Inside the child's left trainer, a shell must join the foot to the brace's ankle joint. The datum is the point on the sole's outer edge straight below the ankle; x is forward, heights are from the sole's underside.

A 4 mm steel plate lies on the outer wall, which may lean by 3°. It has six M4 screws at x = −13, 18 and 49, in two rows 12 mm apart about a height of 23 mm. They go into T-nuts with 6 mm knurled barrels.

A flat force sensor lies on the floor under the ball, at x = 85. Its 7 mm wide tail runs straight back and must get out at the heel, where its lead is tied on outside with a 2.5 mm tie. A 3 mm insole covers it.

The trainer is about 205 mm long inside, 66 mm wide at the heel and 80 mm at the ball. With the ankle locked, a 25 kg child stands on the ball. Warm, damp, flexed daily; ten a year.

The load is 25 × 9.81 × 0.085 = 20.8 N·m about the ankle, through a thin shell in a damp shoe. I choose 3 mm polypropylene, vacuum formed: it doesn't mind sweat, and the side walls stiffen the floor.

The shell is 180 mm long, 56 mm wide at the heel's sole and about 68 mm at the ball, so it fits the trainer with the steel plate beside it. The walls lean outward by 3°, which frees the mould and matches the plate. The sole's edge is rounded to 9 mm.

The walls are 48 mm high round the heel and 38 mm along the plate, above the upper screws. From x = 60 they fall to 13 mm at the open toe. The floor is flat for the sensor.

Six 5.9 mm holes hold the T-nuts by a press fit. A 10 mm hole in the heel's lower corner lets the sensor's tail out under the insole. Two 3.2 mm holes above it take the tie.

The part in build123d (millimetres):

```python
"""Foot shell left."""

import functools
import math
from build123d import *

PAIR = 12  # between the two rows of screws
SHELL_T = 3
SHELL_DRAFT = 3
NUT_HOLE = 5.9
STIRRUP_ROWS = (-13, 18, 49)
HEEL_X, TOE_X, HEEL_W, BALL_X, BALL_FLARE, SOLE_R, FOOT_H, FOOT_SCREW_H = -46, 134, 56, 85, 7, 9, 48, 23
ARCH_X, SOLE_BLEND, TOE_TAPER, INNER_FLARE = 62, 40, 8, 6
FOOT_TRIM = ((-60, FOOT_H, 0), (-30, FOOT_H, 12), (-16, 38, 14), (60, 38, 30), (TOE_X, 13, 3), (TOE_X, -10, 0), (-60, -10, 0))
LEAD_HOLE, LEAD_HOLE_TILT, HEEL_TIE_H = 10, 35, 15  # the force sensor's flat tail leaves through the heel's corner, under the insole; its lead is tied on outside
TIE_SPAN = 7
TIE_HOLE = 3.2


def sin(a):
    return math.sin(math.radians(a))


def cos(a):
    return math.cos(math.radians(a))


def tan(a):
    return math.tan(math.radians(a))


def polar(r, a):
    return Vector(r * cos(a), r * sin(a))


def outline(corners):
    """A face through (x, y, corner radius)."""
    with BuildSketch() as sketch:
        with BuildLine():
            Polyline(*[c[:2] for c in corners], close=True)
        make_face()
        for x, y, r in corners:
            if r:
                fillet(sketch.vertices().sort_by_distance((x, y, 0))[0], r)
    face = sketch.sketch.face()
    return face if face.normal_at().Z > 0 else -face


def tie_holes(*places):
    return [(place * Pos(side * TIE_SPAN / 2, 0), TIE_HOLE) for place in places for side in (1, -1)]


def foot_plan(inset, toe):
    """The sole from above: x forward, y toward the other foot."""
    r = HEEL_W / 2 - inset
    back = HEEL_X + inset
    outer, inner = inset - BALL_FLARE, HEEL_W + INNER_FLARE - inset
    return outline([(back, inset, r - 1), (ARCH_X, inset, SOLE_BLEND), (BALL_X, outer, SOLE_BLEND), (toe, outer + TOE_TAPER, 0),
                    (toe, inner - TOE_TAPER, 0), (BALL_X, inner, SOLE_BLEND), (back, HEEL_W - inset, r - 1)])


@functools.cache
def foot_form(inset, toe, height):
    """The foot's form, inset from the shell's outside; y is up."""
    with BuildPart() as form:
        plan = Plane((0, inset, 0), x_dir=(1, 0, 0), z_dir=(0, 1, 0)) * foot_plan(inset * (1 / cos(SHELL_DRAFT) - tan(SHELL_DRAFT)), toe)
        add(Solid.extrude_taper(plan, (0, height - inset, 0), -SHELL_DRAFT))
        fillet([e for e in form.faces().sort_by(Axis.Y)[0].edges() if e.center().X < toe - 1], SOLE_R - inset)
    return form.part


FOOT_WALL = Pos(0, FOOT_SCREW_H, FOOT_SCREW_H * tan(SHELL_DRAFT)) * Rot(SHELL_DRAFT, 0, 0)  # where the stirrup's steel plate lies on
STIRRUP_SCREWS = [(x, up * PAIR / 2) for x in STIRRUP_ROWS for up in (1, -1)]
FOOT_NUTS = [FOOT_WALL * Pos(x, y) for x, y in STIRRUP_SCREWS]
HEEL_TIE = Plane((HEEL_X - HEEL_TIE_H * tan(SHELL_DRAFT), HEEL_TIE_H, -HEEL_W / 2), x_dir=(0, 0, 1), z_dir=(-cos(SHELL_DRAFT), -sin(SHELL_DRAFT), 0)).location
HEEL_CORNER = Plane((HEEL_X + SOLE_R, SOLE_R, -HEEL_W / 2), x_dir=(0, 0, 1), z_dir=polar(1, 270 - LEAD_HOLE_TILT)).offset(SOLE_R).location
FOOT_HOLES = [*[(place, NUT_HOLE) for place in FOOT_NUTS], (HEEL_CORNER, LEAD_HOLE), *tie_holes(HEEL_TIE)]


@functools.cache
def make_foot_shell_right():
    with BuildPart() as part:
        add(foot_form(0, TOE_X + 10, FOOT_H + 5))
        extrude(outline(FOOT_TRIM), 2 * HEEL_W, both=True, mode=Mode.INTERSECT)
        add(foot_form(SHELL_T, TOE_X + 10, FOOT_H + 10), mode=Mode.SUBTRACT)
        for place, d in FOOT_HOLES:
            with Locations(place):
                Cylinder(d / 2, 5 * SHELL_T, mode=Mode.SUBTRACT)
    return part.part


right = make_foot_shell_right()
about = Plane.XY

with BuildPart() as part:
    add(mirror(right, about, mode=Mode.PRIVATE))

result = part.part
```
